A radiator with its fan must hang beside a steel spar, behind a vehicle's grille, and come out downward for service.

- Datum: the spar's outer face, u outward; v along the spar from the radiator's middle.
- The spar face is upright, 140 mm high, and can be welded to.
- The radiator's core spans v = ±186 and u = 66 to 114. The fan spans v = ±180 and starts at u = 28. Both stand up from a foot, 420 mm long and 6 thick, with 6.6 mm holes at u = 70 and 110, v = ±200.
- Two 14 mm coolant hoses leave one end of the core at u = 95, 161 and 186 mm above the foot's underside.
- Screws must be reached from below.
- Mass with coolant about 6 kg; shocks of 5 g, since the vehicle is unsprung.
- Ten a year.

If the radiator is to drop out, the support has to be open in the middle. So I cut a flat fork from 6 mm S355. A web 24 mm wide lies along the spar, and two arms reach out to u = 122. The unit goes up between the arms, and its foot is screwed against their undersides.

The gap between the arms is 378 mm, 3 mm clear of the core at each end, and the web stops 4 mm short of the fan. The hoses' fittings sit right above one arm, so they must be of a kind that screws out of the core: while the unit goes up or down, nothing may stand out 3 mm or more at that end. At 5 g the 6 kg weighs 300 N, 150 on each arm, acting 66 mm from the arm's root. On a 26 × 6 mm section that is 150 × 66/156 = 63 MPa.

Six millimetres also gives an M6 thread six turns, so the four holes are tapped in the plate and no loose nuts are needed above. The web's whole 430 mm edge is there to weld to the spar.

The model, in build123d:

```python
"""Cooler shelf. A fork: the radiator goes up through it, and is screwed on from below.

Drawn in the vehicle's coordinates: x = u + 520, y = v - 1625, and z = 0 is the middle of the plate's thickness."""

from build123d import *

SHELF_T = 6
SPAR = (80, 140, 5, 8)
SPAR_X = 480
SPAR_OUT = SPAR_X + SPAR[0] / 2
COOLER_AT = (610, -1625, 1054)
COOLER_FEET = (40, 400)


def corners_of(length, width, x=0, y=0):
    return [(x + i * length / 2, y + j * width / 2) for i in (-1, 1) for j in (-1, 1)]


def outline(*points, mode=Mode.ADD):
    """In a sketch: a polygon of (x, y) or (x, y, corner radius)."""
    face = Face(Wire.make_polygon([p[:2] for p in points]))
    for x, y, radius in (p for p in points if len(p) > 2 and p[2]):
        face = face.fillet_2d(radius, [face.vertices().sort_by_distance((x, y, 0))[0]])
    add(face, mode=mode)


def pierce(diameter, points):
    """In a sketch: round holes."""
    with Locations(*points):
        Circle(diameter / 2, mode=Mode.SUBTRACT)


def cooler_bolts():
    return corners_of(*COOLER_FEET, *COOLER_AT[:2])


x, y, _ = COOLER_AT
half = [(SPAR_OUT, 215, 0), (x + 32, 215, 12), (x + 32, 189, 4), (x - 66, 189, 4)]
with BuildPart() as shelf:
    with BuildSketch():
        outline(*((u, y + way * v, radius) for way in (-1, 1) for u, v, radius in half[::-way]))
        pierce(6, cooler_bolts())
    extrude(amount=SHELF_T / 2, both=True)

result = shelf.part
```
